Background: a hobby servo drives a rack through a pinion, and this plate, standing lengthwise between two shelves, holds the servo. Datum: front edge of the shelves, y to the rear, z from the desk.

- Shelves: z 33–38 and 104.4–109.4, both slotted at y 30–78 for a 5 mm plate. A forearm slides on the upper one.
- Cross panel in front: y 14.2–19.2, slotted at z 74.5–94.5.
- Servo: case 40.4 × 20 mm, output axis at y 44, z 92, and 10.1 mm from the case's front end. It goes in from the right until its ears lie on the plate. Ear holes are 49.5 × 10 mm apart.
- A lead grommet, 4.4 mm thick, sticks out 3 mm at the case's front end and must pass through too.
- Load: 1.47 N m at stall, which is 73.5 N fore and aft at the pinion, 21.6 mm out from the plate. The rack lies over the pinion, and its 20° teeth also press the pinion down with 26.8 N.
- The servo must be replaceable from the right only.
- 10 a year.

The servo pushes mostly in the plane of the plate, where a panel is stiff. Birch plywood of 5 mm, cut by laser, suits that and fits the slots.

The pinion's overhang also tries to twist the servo off: 73.5 N × 21.6 mm = 1.6 N m. Over 49.5 mm this pulls one pair of screws with 32 N. The downward push tips the servo's top off the plate as well: 26.8 N × 21.6 mm = 0.58 N m, which over the 15 mm from the ears' lower edge to the upper screws pulls that pair with 39 N. The worst placed screw so bears 16 + 19 = 35 N, which a 2.2 mm screw in 5 mm of birch plywood holds. Only the right side is in reach, so there are no nuts. Four drilled 1.6 mm pilots take tapping screws.

The window is 40.9 × 20.5 mm, 0.5 mm larger than the case. A rounded notch, 3.5 mm deep and 5 mm wide, lets the grommet follow the case through.

Above the window only 2.2 mm of plate would remain. The upper tab spans the window's whole length and makes that strip 7 mm deep. It stops 0.2 mm below the surface on which the forearm slides.

The model, in build123d:

```python
"""Servo plate, lying flat: x is the brief's y, y is its z, and the upper face is the right one, on which the servo's ears lie."""

from build123d import *

PLY = 5  # 5 mm birch plywood; each sheet is gauged before it is cut, and sanded down to size if it is over
PLAY = 0.2  # glue gap of one ply in its slot
LOWER_Z = 33
MIDDLE_Z = 104.4
BAY_Z = LOWER_Z + PLY  # floor of the drive bay
RECESS_Y = 14.2
PLATE_END = 86
PLATE_NOSE = (74.5, 94.5)  # heights of its tab in the recessed panel
PLATE_TAB = (30, 78)  # into the shelves above and below
SERVO_Y = 44
SERVO_Z = 92
SERVO_LENGTH = 40.4
SERVO_WIDTH = 20
SERVO_AXIS = 10.1  # from the nearer end of the case
SERVO_MID = SERVO_LENGTH / 2 - SERVO_AXIS
SERVO_PITCH = (49.5, 10)
SERVO_ROOM = 0.5
LEAD_NOTCH = (3.5, 5)
SMALL_PILOT_D = 1.6
ARM_Z = MIDDLE_Z + PLY


def patches(spans, play=0):
    """Rectangles (x0, x1, y0, y1): tabs, or with play their slots."""
    with BuildSketch() as sketch:
        for x0, x1, y0, y1 in spans:
            with Locations(((x0 + x1) / 2, (y0 + y1) / 2)):
                Rectangle(x1 - x0 + play, y1 - y0 + play)
    return sketch.sketch


def panel(spans, slots=(), windows=(), holes=()):
    """A plywood panel, lying flat: its field with tabs, less slots, windows and round holes (x, y, d)."""
    with BuildPart() as part:
        with BuildSketch():
            add(patches(spans))
            if slots:
                add(patches(slots, PLAY), mode=Mode.SUBTRACT)
            for x0, x1, y0, y1, corner in windows:
                with Locations(((x0 + x1) / 2, (y0 + y1) / 2)):
                    if corner:
                        RectangleRounded(x1 - x0, y1 - y0, corner, mode=Mode.SUBTRACT)
                    else:
                        Rectangle(x1 - x0, y1 - y0, mode=Mode.SUBTRACT)
            for x, y, d in holes:
                with Locations((x, y)):
                    Circle(d / 2, mode=Mode.SUBTRACT)
        extrude(amount=PLY)
    return part.part


def around(centre, width, height, corner=0):
    return (centre[0] - width / 2, centre[0] + width / 2, centre[1] - height / 2, centre[1] + height / 2, corner)


SERVO_SCREWS = [(SERVO_Y + SERVO_MID + a * SERVO_PITCH[0] / 2, SERVO_Z + b * SERVO_PITCH[1] / 2) for a in (-1, 1) for b in (-1, 1)]

spans = [(RECESS_Y + PLY, PLATE_END, BAY_Z, MIDDLE_Z), (RECESS_Y, RECESS_Y + PLY, *PLATE_NOSE), (*PLATE_TAB, LOWER_Z, ARM_Z - PLAY)]
window = around((SERVO_Y + SERVO_MID, SERVO_Z), SERVO_LENGTH + SERVO_ROOM, SERVO_WIDTH + SERVO_ROOM)
notch = around((window[0], SERVO_Z), 2 * LEAD_NOTCH[0], LEAD_NOTCH[1], 2.4)

result = panel(spans, windows=[window, notch], holes=[(y, z, SMALL_PILOT_D) for y, z in SERVO_SCREWS])
```
